Fifteen rollers, 11 mm in diameter and 11 long, run on a 61 mm circle between a 50 mm eccentric and a 72 mm bore. They need a cage that keeps them apart and can carry them into place during assembly.

- Heights count from the cage's inner end, which rests against the next row's cage.
- A flat steel face at 13.1 mm stops the rollers' other ends.
- The cage must also keep the rollers away from the neighbouring disc, which begins just below height 0.
- The shaft turns at 2,000 rpm, in grease and in any attitude.
- In one row the rollers are dropped into the cage from one side, and it carries them into place. In the other they already stand in place, and the same cage is lowered over them, open side down.
- 4,000 cages a year.

With all rollers entering from one side, the cage can be an open comb: a ring with a finger between each two rollers. It draws straight from a two-part mould, with no slides. Glass-filled PA6 runs well in grease and keeps the thin fingers stiff.

The ring's back is 1.8 mm thick, and this is what spaces the rollers from the neighbouring disc. Fingers rise from it to a height of 11 mm.

The rollers stand 61 × sin 12° = 12.7 mm apart. With 0.2 mm of play a side, that leaves fingers about 1.3 mm thick at the root and 1.1 mm at the tip. A 0.5 mm radius at the pocket's floor eases the root.

The ring measures 55 mm inside and 66 mm outside, so it stays more than 2 mm clear of both raceways and rides on its rollers alone. All walls have 0.6° of draft from the back.

The part in CadQuery (millimetres):

```python
"""Eccentric cage."""

import math
import cadquery as cq

FLOOR_R = 0.5  # at the foot of the pocket walls
ECCENTRIC_PLAY = 0.002
ECCENTRIC_D = 50 - ECCENTRIC_PLAY
ECCENTRIC_ROLLER_D = 11
ECCENTRIC_ROLLERS = 15
ECCENTRIC_PCD = ECCENTRIC_D + ECCENTRIC_PLAY + ECCENTRIC_ROLLER_D
CAGE_BACK = 1.8
CAGE_POCKET_PLAY = 0.2  # a side
CAGE_DRAFT = 0.6
ECCENTRIC_CAGE = (55, 66, 11)


def half_section(*corners):
    """A profile of (diameter, height) corners, to be revolved about Z."""
    return cq.Workplane("XZ").polyline([(d / 2, z) for d, z in corners]).close()


def comb_cage(bore, outside, height, pcd, count, roller_d):
    """A ring with a finger between each two rollers; all walls are drafted from the ring's back."""
    slope = math.tan(math.radians(CAGE_DRAFT))
    pocket = roller_d / 2 + CAGE_POCKET_PLAY
    ring = half_section(
        (bore, 0),
        (outside, 0),
        (outside - 2 * slope * height, height),
        (bore + 2 * slope * height, height),
    ).revolve(360, (0, 0, 0), (0, 1, 0))
    cone = cq.Solid.makeCone(pocket, pocket + slope * height, height)
    pockets = (
        cq.Workplane("XY", origin=(0, 0, CAGE_BACK))
        .polarArray(pcd / 2, 0, 360, count)
        .eachpoint(lambda loc: cone.moved(loc), useLocalCoordinates=True)
    )
    return (
        ring.cut(pockets)
        .edges("%CIRCLE")
        .edges(cq.selectors.RadiusNthSelector(0))
        .fillet(FLOOR_R)
    )


result = comb_cage(*ECCENTRIC_CAGE, ECCENTRIC_PCD, ECCENTRIC_ROLLERS, ECCENTRIC_ROLLER_D)
```
